At the front edge of a cart's deck, a tool rail has to be fixed so that it slopes down and forwards at 27°. Your piece makes that joint from below.

The datum is the line where the deck's underside meets the rail's underside. Nuts for M8 are 60 and 100 mm back from it in the deck, and 40 and 80 mm along the rail. All four lie on the rail's centre line. The rail is 40 mm wide, and nothing should stand out beside it.

Rail, tool and fittings weigh about 4 kg. With kerb jolts, take 150 N downwards, 200 mm along the rail. Assume that no other support helps. Stones and salt water are thrown up at it. We build 5 a year.

This is a 40 mm wide strap, folded once by 27° to lie flat under both faces. The worst section is at the first deck screw, not at the bend. The lever there is 200 cos 27° + 60 = 238 mm, and the hole leaves 31 mm of width.

With 8 mm plate, 150 x 238 / (31 x 8² / 6) = 108 MPa. In 5 mm it would be 276 MPa, too near the yield strength of S355 for a jolted part. So it is 8 mm S355, laser-cut, folded on the brake with an inside radius of 8 mm, and zinc plated against salt.

The outside of the bend is round, so the flats begin 3.8 mm from the datum line. The four 9 mm holes are shifted by that much, to meet the nuts. Each leaf runs about 16 mm past its last hole.

The part in build123d (millimetres):

```python
"""Rail knee. Under the deck and the sloping rail

The origin lies in the lower face of the deck's leaf, where the bend begins: 3.8 mm behind the datum line and 8 mm below the deck's underside.
y points back along the deck, and z up.
"""

from math import radians, sin, tan
from typing import NamedTuple
from build123d import *

X = Vector(1, 0, 0)
Z = Vector(0, 0, 1)
GRID = 40
RAIL_SLOPE = 27
KNEE_T, KNEE_R, KNEE_SCREWS, KNEE_RAIL_SCREWS = 8, 8, (60, 100), (40, 80)


def finished(builder, holes=(), **facts):
    """The part, carrying what its programs need: its holes, and its blank, section, steps or folds."""
    part = builder.part
    part.holes, part.facts = list(holes), facts
    return part


def path(points, closed=True):
    """Edges through (x, y) or (x, y, corner radius)."""
    corners, ends = [Vector(*p[:2]) for p in points], []
    for k, (here, given) in enumerate(zip(corners, points)):
        if len(given) < 3 or not given[2]:
            ends.append([here])
            continue
        back, on = (corners[k - 1] - here).normalized(), (corners[(k + 1) % len(corners)] - here).normalized()
        half = radians(back.get_angle(on)) / 2
        reach = given[2] / tan(half)
        ends.append([here + back * reach, here + (back + on).normalized() * (given[2] / sin(half) - given[2]), here + on * reach])
    edges = []
    for k, end in enumerate(ends):
        if len(end) == 3:
            edges.append(Edge.make_three_point_arc(*end))
        following = ends[(k + 1) % len(ends)][0]
        if (closed or k < len(ends) - 1) and (following - end[-1]).length > 1e-6:
            edges.append(Edge.make_line(end[-1], following))
    return edges


def outline(points):
    face = Face(Wire(path(points)))
    return face if face.normal_at().Z > 0 else -face


def circles(places, d):
    """Round holes in the sketch that is being drawn."""
    with Locations(*places):
        Circle(d / 2, mode=Mode.SUBTRACT)


class Fold(NamedTuple):
    """A bend at an edge of a sheet: the edge's middle, the way out from it, its width, the angle (+ is up), and the leaf beyond."""

    at: tuple
    heading: float
    width: float
    angle: float
    leaf: Sketch
    folds: tuple = ()


def fold_up(leaf, folds, t, r, frame=Location()):
    """Adds a sheet and all its flanges to the part that is being built."""
    add(frame * Solid.extrude(leaf.face(), Z * t))
    for fold in folds:
        edge, centre = frame * Location(fold.at, fold.heading - 90), t + r if fold.angle > 0 else -r
        section = Face(Wire.make_polygon([(x * fold.width / 2, 0, z) for x, z in ((-1, 0), (1, 0), (1, t), (-1, t))]))
        add(edge * Solid.revolve(section, abs(fold.angle), Axis((0, 0, centre), X if fold.angle > 0 else -X)))
        fold_up(fold.leaf, fold.folds, t, r, edge * Pos(0, 0, centre) * Rot(fold.angle, 0, 0) * Pos(0, 0, -centre))


def folded(leaf, folds, t, r):
    with BuildPart() as p:
        fold_up(leaf, folds, t, r)
    return finished(p, leaf=leaf, folds=folds, thickness=t, radius=r)


def tongue(width, length, holes=(), d=9, corner=5):
    """A leaf that runs out along +y from its bend."""
    with BuildSketch() as s:
        add(outline([(-width / 2, 0), (width / 2, 0), (width / 2, length, corner), (-width / 2, length, corner)]))
        if holes:
            circles(holes, d)
    return s.sketch


KNEE_SET = (KNEE_R + KNEE_T) * tan(radians(RAIL_SLOPE / 2))

under_deck, under_rail = (tongue(GRID, screws[1] + 12, [(0, s - KNEE_SET) for s in screws]) for screws in (KNEE_SCREWS, KNEE_RAIL_SCREWS))

result = folded(under_deck, [Fold((0, 0), -90, GRID, -RAIL_SLOPE, under_rail)], KNEE_T, KNEE_R)
```
